- Rear end of a servo motor, with its terminal box on top. Datum: shaft axis, rear face z = 0, y up.
- Housing at z = 42: 64 mm square, bore 56 H7, O-ring 53 x 1.5; M4 tie screws at x ±15.5, y ±28 reach 8.5 mm in.
- Bearing 28 x 8, z = 15 to 23: 175 N along, 32 N across. A 42 mm brake at z = 26 clamps its outer ring, by three M3 x 16 from behind on a 36 mm circle.
- Angle sensor 36.83 mm, front face z = 11; two M3 clamps on a 44 mm circle.
- Rear cover: four M3 on a 65 mm circle, 30° off horizontal.
- Box: lid at y = 64, M4 on 52.5 x 30.5; M20 x 1.5 ports in front at x ±13.5, y 48.5; terminal strip at y = 50, M3 at x ±23, z 14.5; earth M4 at x -23, y 44, z 23.5.
- The winding's leads run back over the top of the brake, out to 25.3 mm from the axis, as far as z = 33.5, and then rise into the box.
- Plugs of 21.5 x 7 and 6 x 5.1 mm pass into the box, the small one, the angle sensor's, through a grommet made for a 10 mm hole.
- Water jets. 2,000 a year.

One casting saves a joint and a seal between motor and box. It is gravity die-cast in A356, with a side core for the box, then machined from rear, front and top.

The box has 3.5 mm walls, and 6 mm where the ports screw in. Posts for the strip and the earth screw are cast with it. Its floor lies at y = 33, 7.5 mm above the brake's pocket. A 24 x 11 mm window lets the winding's and the brake's plugs through, and a 10 mm hole the sensor's.

Bearing seat, brake pocket and spigot all open to the front, so one set-up bores them true to each other. The pocket's floor is at z = 25.8, 0.2 mm short of the brake. The brake's screws therefore clamp the bearing against its shoulder and not the brake against the floor.

The brake pocket is 51 mm across, which clears the winding's leads by only 0.2 mm and leaves 1.35 mm under the spigot's O-ring groove.

CAD program (build123d, mm):

```python
"""Rear block."""

from math import copysign, cos, radians, sin, tan
from build123d import *

def polar(r, angle):
    return r * cos(radians(angle)), r * sin(radians(angle))


def four(x, y):
    return [(x, y), (-x, y), (-x, -y), (x, -y)]


def lean(height, angle):
    return height * tan(radians(angle))


BODY = 64
CORNER_CUT = 6.5
LEAD_IN = 0.5
EDGE_BREAK = 0.3
CAST_DRAFT = 2
CLEAR = {3: 3.4, 4: 4.5}
PITCH = {3: 0.5, 4: 0.7, 8: 1, 20: 1.5}
RUN_OUT = 4  # pitches of drilled hole under a blind thread
BLOCK_L = 42
BOX_TOP = 64
BOX_FLOOR = 33
BOX_WALL, PORT_WALL = 3.5, 6
BOX_BOSS_R, BOX_CORNER_R, BOX_FLOOR_R = 5, 3, 1
POST_TOP, EARTH_TOP, POST_R = 50, 44, 3.5  # posts for the terminal strip and the earth screw
PORT_X, PORT_Y, PORT_THREAD = 13.5, 48.5, 20
PORT_DEPTH = 13
REAR_POCKET_D, REAR_POCKET_L = 54, 10
BRAKE_POCKET_D, BRAKE_AT = 51, 26
BRAKE_FLOOR = BRAKE_AT - 0.2  # the brake stands clear of it, so that its screws clamp the fixed bearing
LIP_D = 25  # the shoulder behind the fixed bearing
WINDOW_L, WINDOW_W, WINDOW_AT, WINDOW_FLOOR = 24, 11, 28, 21  # way for the power leads
PASSAGE_D, PASSAGE_X, PASSAGE_AT, PASSAGE_FLOOR = 10, 11, 11.5, 19  # way for the resolver's leads and plug
HOUSING_BORE = 56
SPIGOT_PLAY = 0.01
SPIGOT_L = 6
CORD_ROOM = 1.15
GROOVE_W = 2
GROOVE_FROM = 2
TIES = four(15.5, 28)
TIE_THREAD = 10
COVER_SCREWS = four(*polar(65 / 2, 30))
COVER_THREAD = 8.5
LID_SCREWS = four(52.5 / 2, 30.5 / 2)
LID_THREAD = 8.5
REAR_BEARING, REAR_BEARING_AT = (12, 28, 8, 17.1), 15  # 6001, fixed
RESOLVER_D = 36.83
RESOLVER_SEAT, RESOLVER_AT = RESOLVER_D + 0.02, REAR_POCKET_L + 1  # H7; its depth and the two clamps are as the resolver's maker asks
CLAMP_ANGLES = (0, 180)
CLAMPS = [polar(44 / 2, angle) for angle in CLAMP_ANGLES]
CLAMP_THREAD = 8.5
BRAKE_SCREWS = [polar(36 / 2, angle) for angle in (30, 150, 270)]
BRAKE_SINK_D = 6
BRAKE_SINK = 4.5
TERMINALS = 5
TERMINAL_PITCH = 7.5
TERMINAL_W = 5.5
STRIP_EAR = 6.5
STRIP_FOOT_AT = 14.5
STRIP_L = TERMINALS * TERMINAL_PITCH + TERMINAL_PITCH - TERMINAL_W
STRIP_SCREWS = [side * (STRIP_L + STRIP_EAR) / 2 for side in (-1, 1)]
STRIP_THREAD = 6
EARTH_X = -23
EARTH_AT = 23.5
EARTH_THREAD = 8


def half_section(*corners):
    """What is revolved about z, from (diameter, z) corners."""
    with BuildSketch(Plane.XZ) as sketch:
        with BuildLine():
            Polyline(*[(d / 2, z) for d, z in corners], close=True)
        make_face()
    return sketch.sketch


def drill_depth(d, thread):
    return thread + RUN_OUT * PITCH[d]


def tapped_hole(d, thread):
    """The room of a blind tapped hole that goes down from z = 0."""
    core, depth = d - PITCH[d], drill_depth(d, thread)
    with BuildPart() as hole:
        revolve(half_section((0, 0), (d, 0), (d, -thread), (core, -thread), (core, -depth), (0, -depth - lean(core / 2, 31))), Axis.Z)
    return hole.part


def spigot_sizes(bore):
    """The diameters of a spigot and of its O-ring groove."""
    return bore - SPIGOT_PLAY, bore - 2 * CORD_ROOM


def spigot_corners(bore, length):
    """(diameter, z) from the shoulder, past the O-ring groove, to the lead-in."""
    d, groove = spigot_sizes(bore)
    return [(d, 0), (d, GROOVE_FROM), (groove, GROOVE_FROM), (groove, GROOVE_FROM + GROOVE_W),
            (d, GROOVE_FROM + GROOVE_W), (d, length - LEAD_IN), (d - 2 * LEAD_IN, length)]


def box_plane(height):
    """Level in the terminal box, about the middle of the lid; its y points to the rear."""
    return Plane((0, height, BLOCK_L / 2), x_dir=(1, 0, 0), z_dir=(0, 1, 0))


def box_mouth():
    with BuildSketch() as sketch:
        with Locations((0, (PORT_WALL - BOX_WALL) / 2)):
            Rectangle(BODY - 2 * BOX_WALL, BLOCK_L - BOX_WALL - PORT_WALL)
        add(corner_bosses(BOX_BOSS_R), mode=Mode.SUBTRACT)
    return rounded(sketch.sketch, BOX_CORNER_R)


def corner_bosses(r):
    """The metal round the four lid screws, run out to the walls."""
    x, y = LID_SCREWS[0]
    with BuildSketch() as sketch:
        with Locations(*four(x + r, y + r)):
            RectangleRounded(4 * r, 4 * r, r)
    return sketch.sketch


def rounded(outline, r):
    """The outline with its outward corners rounded."""
    with BuildSketch() as sketch:
        add(outline)
        offset(amount=-r)
        offset(amount=r)
    return sketch.sketch


def box_well(floor):
    """What the posts that stand on this floor leave of the box's mouth."""
    size = 6 * POST_R
    with BuildSketch() as sketch:
        add(box_mouth())
        with Locations(*[(x + copysign(size / 2 - POST_R, x), BLOCK_L / 2 - STRIP_FOOT_AT + size / 2 - POST_R) for x in STRIP_SCREWS]):
            RectangleRounded(size, size, POST_R, mode=Mode.SUBTRACT)
        if floor < EARTH_TOP:
            with Locations((EARTH_X - POST_R, BLOCK_L / 2 - EARTH_AT)):
                SlotOverall(4 * POST_R, 2 * POST_R, mode=Mode.SUBTRACT)
    return rounded(sketch.sketch, BOX_CORNER_R - LEAD_IN)


def box_room():
    """The cast hollow of the terminal box."""
    with BuildPart() as room:
        for outline, floor in ((box_mouth(), POST_TOP), (box_well(EARTH_TOP), EARTH_TOP), (box_well(BOX_FLOOR), BOX_FLOOR)):
            with BuildPart() as level:
                extrude(box_plane(BOX_TOP) * outline, floor - BOX_TOP, taper=CAST_DRAFT)
                if floor == BOX_FLOOR:
                    fillet(level.faces().sort_by(Axis.Y)[0].edges(), BOX_FLOOR_R)
    return room.part


def block_corners():
    x = BODY / 2
    return [(-x, BOX_TOP), (-x, CORNER_CUT - x), (CORNER_CUT - x, -x), (x - CORNER_CUT, -x), (x, CORNER_CUT - x), (x, BOX_TOP)]


seat, end = REAR_BEARING[1], BLOCK_L + SPIGOT_L
with BuildPart() as block:
    with BuildSketch():
        Polygon(*block_corners(), align=None)
    extrude(amount=BLOCK_L)
    chamfer(block.edges().filter_by(Plane.XY).filter_by(lambda e: e.center().Y < BOX_TOP - 1), LEAD_IN)
    revolve(half_section((0, BLOCK_L), *[(d, BLOCK_L + z) for d, z in spigot_corners(HOUSING_BORE, SPIGOT_L)], (0, end)), Axis.Z)
    # resolver pocket and seat, shoulder, bearing seat H6, brake pocket
    revolve(half_section((0, 0), (REAR_POCKET_D, 0), (REAR_POCKET_D, REAR_POCKET_L), (RESOLVER_SEAT + 2 * EDGE_BREAK, REAR_POCKET_L),
                         (RESOLVER_SEAT, REAR_POCKET_L + EDGE_BREAK), (RESOLVER_SEAT, RESOLVER_AT), (LIP_D, RESOLVER_AT),
                         (LIP_D, REAR_BEARING_AT), (seat, REAR_BEARING_AT), (seat, BRAKE_FLOOR - LEAD_IN),
                         (seat + 2 * LEAD_IN, BRAKE_FLOOR), (BRAKE_POCKET_D, BRAKE_FLOOR), (BRAKE_POCKET_D, end - LEAD_IN),
                         (BRAKE_POCKET_D + 2 * LEAD_IN, end), (0, end)), Axis.Z, mode=Mode.SUBTRACT)
    add(box_room(), mode=Mode.SUBTRACT)
    with BuildSketch(box_plane(WINDOW_FLOOR)), Locations((0, BLOCK_L / 2 - WINDOW_AT)):
        SlotOverall(WINDOW_L, WINDOW_W)
    with BuildSketch(box_plane(PASSAGE_FLOOR)), Locations((PASSAGE_X, BLOCK_L / 2 - PASSAGE_AT)):
        Circle(PASSAGE_D / 2)
    extrude(amount=BOX_TOP - BOX_FLOOR, mode=Mode.SUBTRACT)
    with BuildSketch(Plane.XY.offset(BLOCK_L)), Locations((PORT_X, PORT_Y), (-PORT_X, PORT_Y)):
        Circle(PORT_THREAD / 2)  # M20 x 1.5, EN 60423
    extrude(amount=-PORT_DEPTH, mode=Mode.SUBTRACT)
    with Locations(*[Location((x, y, REAR_POCKET_L), (180, 0, 0)) for x, y in BRAKE_SCREWS]):
        CounterBoreHole(CLEAR[3] / 2, BRAKE_SINK_D / 2, BRAKE_SINK, BRAKE_AT - REAR_POCKET_L)
    for places, d, thread in (
        ([Location((x, y, BLOCK_L)) for x, y in TIES], 4, TIE_THREAD),
        ([Location((x, y, 0), (180, 0, 0)) for x, y in COVER_SCREWS], 3, COVER_THREAD),
        ([Location((x, y, REAR_POCKET_L), (180, 0, 0)) for x, y in CLAMPS], 3, CLAMP_THREAD),
        ([box_plane(BOX_TOP).location * Pos(x, y) for x, y in LID_SCREWS], 4, LID_THREAD),
        ([Location((x, POST_TOP, STRIP_FOOT_AT), (-90, 0, 0)) for x in STRIP_SCREWS], 3, STRIP_THREAD),
        ([Location((EARTH_X, EARTH_TOP, EARTH_AT), (-90, 0, 0))], 4, EARTH_THREAD),
    ):
        hole = tapped_hole(d, thread)
        with Locations(*places):
            add(hole, mode=Mode.SUBTRACT)

result = block.part
```
